Customers screw their dial to this turning plate of an indexing table. Depths count from its top face. The dial needs a seat at least 200 mm across, six M8 and two 8 mm sleeves on a 165 mm circle. A clamping ring, 240 outside, screws on with M222x1.5 from 6 to 12.5 deep and is secured by an M3 screw on a 107.5 mm radius. The lower inner wire of the ball race, 2.5 thick, lies on a 234.6 mm circle at 18.7. An index plate, 202 across, bears at 15, with six M6 screws and two 8 mm dowels on a 146 mm circle. Twelve clutch sleeves of 12.85 mm slide on a 114 mm circle, and their springs need a seat at 2.5. A coupling crown, 93 across, rises to 10 in the middle. A fixed hub of 74.92 mm rises to 4 in the bore and seals on a 75 x 2 O-ring. The housing floor is at 24. Loads are 5,000 N down, up to 100 mm off centre, and 400 N m of twist; 500 a year.

C45, turned and zinc-plated, suits a plate with many threads and no hardened running face. The clutch sets the thickness: pockets 12.5 deep for sleeves and springs, with a 2.5 mm web above, make 15 mm. The flat top is 219 mm across.

Outside the index plate a skirt goes down to 23 and carries the square bed for the lower wire, 1 mm clear of the housing floor. The downward load leaves through the ring's thread. Off centre it puts at most 5,000 / 697 + 500,000 / 38,700 = 20 N on each millimetre of the thread's circle, or 6 MPa over half its 6.5 mm length.

In the middle the underside is hollowed to 9 deep and 96 across, so the raised crown turns clear. The bore is 75.4 and has a groove for the O-ring. A relief below the thread gives the tool somewhere to stop. The dowel holes are reamed 0.02 under size to grip, since they carry the index plate's position.

CAD program (CadQuery, mm):

```python
"""Plate. Heights count up from the housing's underside; the top face is at 89."""

from math import cos, radians, sin, sqrt
import cadquery as cq


def polar(r, *angles):
    return [(r * cos(radians(a)), r * sin(radians(a))) for a in angles]


M3 = (3, 0.5, 2.5)
M6 = (6, 1, 5)
M8 = (8, 1.25, 6.8)
CORD_W = 2.6
CORD_H = 1.65
LEAD = 0.5  # chamfer at fits
EDGE, FINE_EDGE = 0.3, 0.2  # breaks on edges that a hand meets; the fine one at threads and narrow lands
DOWEL_TIGHT = 0.02  # holes that grip a dowel are reamed under size
TOP_Z = 89
BALL_D = 8
WIRE_D = 2.5
TRACK_R = 121
TRACK_Z = 74
RAIL_OFF = (BALL_D + WIRE_D) / 2 / sqrt(2)
BED = RAIL_OFF + WIRE_D / 2  # half the side of the square bed
PLATE_R = 110
RING_R = 120
CENTRE_D = 75.4
TOOLING_R = 82.5
TOOLING_TAPS, TOOLING_PINS = polar(TOOLING_R, *range(0, 360, 60)), polar(TOOLING_R, 90, 270)
TOOLING_TAP_DEPTH, TOOLING_PIN = 10, (8, 4)  # M8, and 8 H7 for centring sleeves
SCALLOP_R = 107.5
SCALLOP_D = 8.4
SCALLOP_DEPTH = 2
RING_SCREW_ANGLE = 150
RING_SCREW, RING_SCREW_DEPTH = polar(SCALLOP_R, RING_SCREW_ANGLE), 9
PLATE_Z = 74
SKIRT_Z = 66
SKIRT_R = 102.5
LEDGE_Z = 73.5
RING_THREAD = (222, 1.5)
THREAD_Z = (76.5, 83)
RELIEF_R = 109.8
CROWN_ROOM_R, CROWN_ROOM_Z, CENTRE_SEAL_Z = 48, 80, 81.2
FIXING_R = 73
DOWEL_ANGLE = 45
INDEX_SCREWS, INDEX_DOWELS = polar(FIXING_R, *range(15, 360, 60)), polar(FIXING_R, DOWEL_ANGLE, DOWEL_ANGLE + 180)
DOWEL_D = 8
DOWEL_L = 16
INDEX_TAP_DEPTH = 10
DETENT_R = 57
DETENTS = polar(DETENT_R, *range(0, 360, 30))
POCKET_D = 13
POCKET_DEPTH = 12.5
PINION_BORE = 75


def break_rim(places, z, d, size=EDGE):
    cone = cq.Solid.makeCone(d / 2, d / 2 + size, size, pnt=cq.Vector(0, 0, -size))
    return cq.Workplane(origin=(0, 0, z)).pushPoints(places).eachpoint(lambda loc: cone.moved(loc), True)


def drill(places, z, d, depth, under=False):
    """Cutters for holes that start at z and go down, or up from the underside."""
    return cq.Workplane(origin=(0, 0, z)).pushPoints(places).circle(d / 2).extrude(depth if under else -depth)


def core_depth(thread, depth):
    return depth + 2 * thread[1]


def tap(places, z, thread, depth, under=False):
    return drill(places, z, thread[0], depth, under).union(
        drill(places, z, thread[2], core_depth(thread, depth), under))


bore, thread = CENTRE_D / 2, RING_THREAD[0] / 2
plate = (
    cq.Workplane("XZ")
    .polyline([
        (bore, CROWN_ROOM_Z), (CROWN_ROOM_R, CROWN_ROOM_Z), (CROWN_ROOM_R, PLATE_Z), (SKIRT_R, PLATE_Z), (SKIRT_R, SKIRT_Z),
        (RING_R, SKIRT_Z), (RING_R, TRACK_Z - BED), (TRACK_R - BED, TRACK_Z - BED), (TRACK_R - BED, LEDGE_Z),
        (RELIEF_R, LEDGE_Z), (RELIEF_R, THREAD_Z[0]), (thread, THREAD_Z[0]), (thread, THREAD_Z[1]),
        (PLATE_R, THREAD_Z[1] + 1), (PLATE_R, TOP_Z - LEAD), (PLATE_R - LEAD, TOP_Z), (bore + LEAD, TOP_Z), (bore, TOP_Z - LEAD),
    ])
    .close()
    .revolve(360, (0, 0, 0), (0, 1, 0))
)
plate = plate.cut(cq.Workplane(origin=(0, 0, CENTRE_SEAL_Z)).circle(PINION_BORE / 2 + CORD_H).extrude(CORD_W))

plate = (
    plate
    .cut(tap(TOOLING_TAPS, TOP_Z, M8, TOOLING_TAP_DEPTH))
    .cut(break_rim(TOOLING_TAPS, TOP_Z, M8[0], FINE_EDGE))
    .cut(drill(TOOLING_PINS, TOP_Z, *TOOLING_PIN))
    .cut(break_rim(TOOLING_PINS, TOP_Z, TOOLING_PIN[0]))
    .cut(drill(RING_SCREW, TOP_Z, SCALLOP_D, SCALLOP_DEPTH))
    .cut(break_rim(RING_SCREW, TOP_Z, SCALLOP_D, FINE_EDGE))
    .cut(tap(RING_SCREW, TOP_Z, M3, RING_SCREW_DEPTH))
    .cut(drill(DETENTS, PLATE_Z, POCKET_D, POCKET_DEPTH, under=True))
    .cut(tap(INDEX_SCREWS, PLATE_Z, M6, INDEX_TAP_DEPTH, under=True))
    .cut(drill(INDEX_DOWELS, PLATE_Z, DOWEL_D - DOWEL_TIGHT, DOWEL_L / 2 + 0.5, under=True))
)

result = plate
```
